Needed: the moving half of a solar wing's hinge, six a year. All sizes are from the hinge's axis and the middle of its length, with the wing folded forward along the satellite.

- Wing: 1.6 mm board, 82 mm wide, ending 4.5 mm ahead of the axis, outer face 0.35 mm outside it. It may be drilled.
- Fixed half: 2.5 mm pin in lugs 5 mm square, from 18 to 29 mm each side. Its stop face, 2.5 mm behind the axis, starts 4.5 mm outside the axis and runs inward, from 29 to 40 mm each side. Within 18 mm each side the fixed half stays 3.8 mm behind the axis.
- A spring round the pin fills 9.1 mm each side.
- A cable clamp covers 19 mm each side, from 4.75 mm ahead of the axis onward; under its first 4 mm it leaves 2.3 mm above the board.
- Height limit: 5 mm outside the axis.

The wing opens by 90° and lands with about 0.05 J. The spring then holds it with 22 N mm. Launch pulls with 16 N.

The piece joins a thin board to a pin and must also stop the wing at 90°. Knuckles and plate have to stay square to each other, so I mill them as one piece of 6061 and ream both knuckles in a jig.

The plate lies on the board's outer face and is 2.15 mm thick, which fits under the clamp and ends level with the knuckles. In the middle it is cut back to 8.3 mm ahead of the axis, within the clamp's hollow. Two M2 countersunk screws, 32 mm each side, hold the board.

The knuckles are 5 mm square and run from 10 to 17.8 mm, between spring and lugs. Their 2.55 mm bore turns freely on the pin.

Opposite the lugs the plate stays 4.5 mm from the axis, because their corners reach 3.5 mm. Beyond them two ears come within 1.2 mm of it. At 90° the ears' outer faces lie flat on the stop face, over about 3.3 x 10.7 mm each.

Reamer and pin come in past the ears. Left sharp, each ear's nearest edge would be √(1.2² + 0.35²) = 1.25 mm from the axis: no room for the pin, and 0.025 mm too little for the reamer. So that edge, on the board's side of the ear, is broken by 0.3 mm before reaming. It stands √(1.2² + 0.65²) = 1.36 mm off, and the faces that stop the wing stay whole.

CAD program (CadQuery, mm):

```python
"""Wing leaf."""

import cadquery as cq

CLEAR = {1.6: 1.8, 2: 2.4, 2.5: 2.9, 3: 3.4, 4: 4.5}  # clearance holes, by thread
EASY = 0.05
SAT_L = 340.5
FOOT = 7
CARD_T = 1.6
RIB_T = 6
END_X = SAT_L - FOOT - RIB_T
LEG = 1.25  # from a hinge's axis to the face that a spring's leg bears on
KNUCKLE = 2.5
WING_PIN = 2.5
WING_AXIS = (END_X + LEG, -51.5)
WING_END = 4.5
WING_IN = WING_AXIS[1] + LEG
WING_OUT = WING_IN - CARD_T
WING_LUGS = (18, 29)
WING_KNUCKLES = (10, 17.8)
LEAF_SCREWS = [(WING_AXIS[0] - 8.2, z) for z in (-32, 32)]
CLAMP_W = 38
SINK = 2.24  # ISO 10642: the head's diameter over the thread's


def make_wing_leaf():
    """Origin on the wing's axis. Its two ears stop on the hinge base."""
    face, (k0, k1), ear = WING_OUT - WING_AXIS[1], WING_KNUCKLES, WING_LUGS[1] + 0.3
    side = [
        (-WING_END, k0),
        (KNUCKLE, k0),
        (KNUCKLE, k1),
        (-WING_END, k1),
        (-WING_END, ear),
        (-1.2, ear),
        (-1.2, 40),
        (-12, 40),
        (-12, CLAMP_W / 2 + 1.5),
        (-8.3, CLAMP_W / 2 + 1.5),
    ]
    plate = (
        cq.Workplane("XZ", origin=(0, face, 0))
        .polyline(side + [(x, -z) for x, z in side[::-1]])
        .close()
        .extrude(face + KNUCKLE)
    )
    plate = plate.edges("|Y").edges("<X").fillet(1)
    plate = plate.edges("|Y").filter(lambda e: -8.4 < e.Center().x < -4.4).fillet(1.1)
    plate = (
        plate.faces(">Y")
        .edges("|Z")
        .filter(lambda e: abs(e.Center().x + 1.2) < 0.01)
        .chamfer(0.3)  # reamer and pin come in past these edges
    )

    knuckles = (
        cq.Workplane("XZ", origin=(0, KNUCKLE, 0))
        .pushPoints([(0, s * (k0 + k1) / 2) for s in (-1, 1)])
        .rect(2 * KNUCKLE, k1 - k0)
        .extrude(KNUCKLE - face)
    )
    pin = cq.Workplane("XY", origin=(0, 0, -k1)).circle((WING_PIN + EASY) / 2).extrude(2 * k1)

    return (
        plate.union(knuckles)
        .cut(pin)
        .copyWorkplane(cq.Workplane("XZ", origin=(0, -KNUCKLE, 0)))
        .pushPoints([(x - WING_AXIS[0], z) for x, z in LEAF_SCREWS])
        .cskHole(CLEAR[2], SINK * 2, 90)
    )


result = make_wing_leaf()
```
